Two people lift a 50 kg mower by the upper cross member of each axle frame, so this member must bear 245 N at its middle as well as tie the frame's steel end plates, whose inner faces are 400 mm apart. In the frame's own axes, which are tilted 8° at the rear of the mower, its axis lies 77 mm from the wheel axis toward the deck and 62 mm above it. Below it are two 42 mm motors, whose axis is 92 mm toward the deck and 2 mm below the wheel axis, and a 25 mm tube, whose axis is 56 mm toward the deck and 11 mm above, and fingers must fit between. It lives in wet grass, is coated after welding, and 40 are needed a year.

The member must be light, pleasant to grip and easy to weld square to two plates. A plain steel tube, 18 mm outside with a 1.5 mm wall and sawn to 400 mm, does all three.

It leaves 35 mm to the motors and 34 mm to the 25 mm tube for fingers. Taken as freely supported, the lift bends it with 245 N × 400 mm / 4 = 24.5 N m. That is about 100 MPa at the middle, with the drain hole taken off, against 235 MPa yield; the welded ends lower it further.

Welding closes both ends, which would trap hot gas and later water. A 3 mm hole through one wall at mid-length, turned downward, vents and drains the tube.

The model, in build123d:

```python
"""Rail. z runs along its axis from mid-length, and x points down on the mower."""

from build123d import *

FRAME_HALF = 200
RAIL = 18
TUBE_WALL, DRAIN = 1.5, 3  # a closed tube has a vent and drain underneath
X = Vector(1, 0, 0)


def tube(d, wall, start, end):
    with BuildPart() as part:
        with BuildSketch(Plane.XY.offset(start)):
            Circle(d / 2)
            Circle(d / 2 - wall, mode=Mode.SUBTRACT)
        extrude(amount=end - start)
    return part.part


def side_hole(z, d, way=X):
    """A cylinder from a tube's axis out through one wall."""
    return Solid.make_cylinder(d / 2, 30, Plane((0, 0, z), z_dir=way))


d = RAIL

with BuildPart() as part:
    add(tube(d, TUBE_WALL, -FRAME_HALF, FRAME_HALF))
    add(side_hole(0, DRAIN), mode=Mode.SUBTRACT)

result = part.part
```
